In the outer finger joints of a child's artificial hand, a nylon tongue 7.4 mm wide swings 100 degrees on a fixed 2.5 mm steel pin, and a small bearing is wanted between the two, 1,000 a year. The tongue has a slot 4.1 mm wide in its middle for a return spring, whose bore closes to 4.0 mm as the finger shuts; the bearing also has to carry that spring and keep it in the link before the pin goes in, and the tongue will be bored to suit. A knock on the fingertip puts about 200 N across the pin, and the joint runs without oil in sweat and dust.

One plain sleeve through the whole tongue does all three jobs: bearing, spring arbor and keeper. It is turned from acetal, which slides on steel without oil and takes up little water.

The bore is 2.6 mm, 0.1 mm free on the pin. The outside is 3.6 mm, which leaves 0.2 mm a side inside the spring at its tightest and a wall of 0.5 mm. The sleeve is 7.4 mm long, flush with the tongue, so it adds nothing to the joint's width. Only the two sides of the tongue support it, 1.65 mm each, so a knock presses it with 200/(3.3 × 2.5) = 24 MPa, well under acetal's yield of about 65. One end has a 0.2 mm chamfer to start the press fit; the sleeve is pushed in through the spring's coil.

The part in CadQuery (millimetres):

```python
"""Middle bush."""

import cadquery as cq

TONGUE = 7.4
BUSH_D = 3.6
PIN_FREE = 2.6
PIN_CHAMFER = 0.2


def bush(tongue, bush_d):
    """Along Z. Pressed through a tongue, it is the joint's bearing and the spring's arbor, and keeps the spring in its link"""
    return (
        cq.Workplane("XY")
        .circle(bush_d / 2)
        .extrude(tongue)
        .faces(">Z")
        .edges()
        .chamfer(PIN_CHAMFER)
        .faces(">Z")
        .workplane()
        .hole(PIN_FREE)
    )


def make_middle_bush():
    return bush(TONGUE, BUSH_D)


result = make_middle_bush()
```
